A servo motor's rear ball bearing runs in an aluminium housing that reaches 90 °C, and it needs a seat that neither wears nor opens with the heat.

Millimetres, z from the seat's front end. The housing has a bore of 45.94, 15 deep, with a wall of about 4 round it and a shoulder at z 15; the seat is pressed in from the front. The bearing is 42 outside and 12 wide, and stands from z 1 to 13. It also enters from the front, when the housing is lowered over the shaft.

Its outer ring must slide along as the shaft grows, pushed forward by a 150 N wave spring, yet it must not creep round under a side load of 400 N. One a motor, 20,000 a year.

A steel ring grows with the bearing, so the fit between them opens by only about 0.013 at 90 °C, where a bare aluminium bore would open by 0.032. C45 tube, turned in one chucking, gives bore and rim on one axis.

The outside is 46.00, which is 0.06 tight in the housing. At 90 °C aluminium outgrows it by about 0.035, so it still grips. The bore is 42.02, loose enough for the ring to slide, and leaves a wall of 2. Pressing the seat in closes its bore by about 0.022, which is all of that play, so the bore must be sized back to 42.02 in the housing. When the housing's grip eases with the heat, 0.013 of this springs back and the play grows from 0.02 to 0.033: the seat does open a little.

A ring that is free to slide is also free to creep. Two grooves in the bore, at z 4 and z 10, therefore take O-rings of 1 mm cord. They are 0.8 deep, so the rubber is squeezed by a fifth on the bearing and drags on it without clamping it. Both lie well under the ring's width.

The rim's lead-in is at the rear, which enters the housing first, and the bore's at the front, where the bearing comes in.

The part in CadQuery (millimetres):

```python
"""Rear sleeve. Two O-rings in its bore keep the floating ring from creeping round.

Here z runs forward from the sleeve's rear end, so its front end is at z = 15.
"""

import cadquery as cq

REAR_BEARING = (20, 42, 12)
REAR_SEAT_R = REAR_BEARING[1] / 2 + 0.01
REAR_SLEEVE_R = 23
REAR_SLEEVE_L = 15
CREEP_GROOVES, CREEP_GROOVE_W, CREEP_GROOVE_DEPTH = (4, 10), 1.3, 0.8  # for O-rings of 1, from the rear sleeve's front


def annulus(inner, outer, height, z=0):
    return cq.Workplane("XY", origin=(0, 0, z)).circle(outer).circle(inner).extrude(height)


def sleeve_section(bore_r, outer_r, length):
    """A bearing's steel seat. Its rim has a lead-in at one end, and its bore at the other."""
    return [(bore_r, 0), (outer_r - 0.4, 0), (outer_r, 0.8), (outer_r, length), (bore_r + 0.5, length), (bore_r, length - 0.8)]


sleeve = (
    cq.Workplane("XZ")
    .polyline(sleeve_section(REAR_SEAT_R, REAR_SLEEVE_R, REAR_SLEEVE_L))
    .close()
    .revolve(360, (0, 0, 0), (0, 1, 0))
)
for z in CREEP_GROOVES:
    sleeve = sleeve.cut(
        annulus(REAR_SEAT_R - 1, REAR_SEAT_R + CREEP_GROOVE_DEPTH, CREEP_GROOVE_W, REAR_SLEEVE_L - z - CREEP_GROOVE_W / 2)
    )

result = sleeve
```
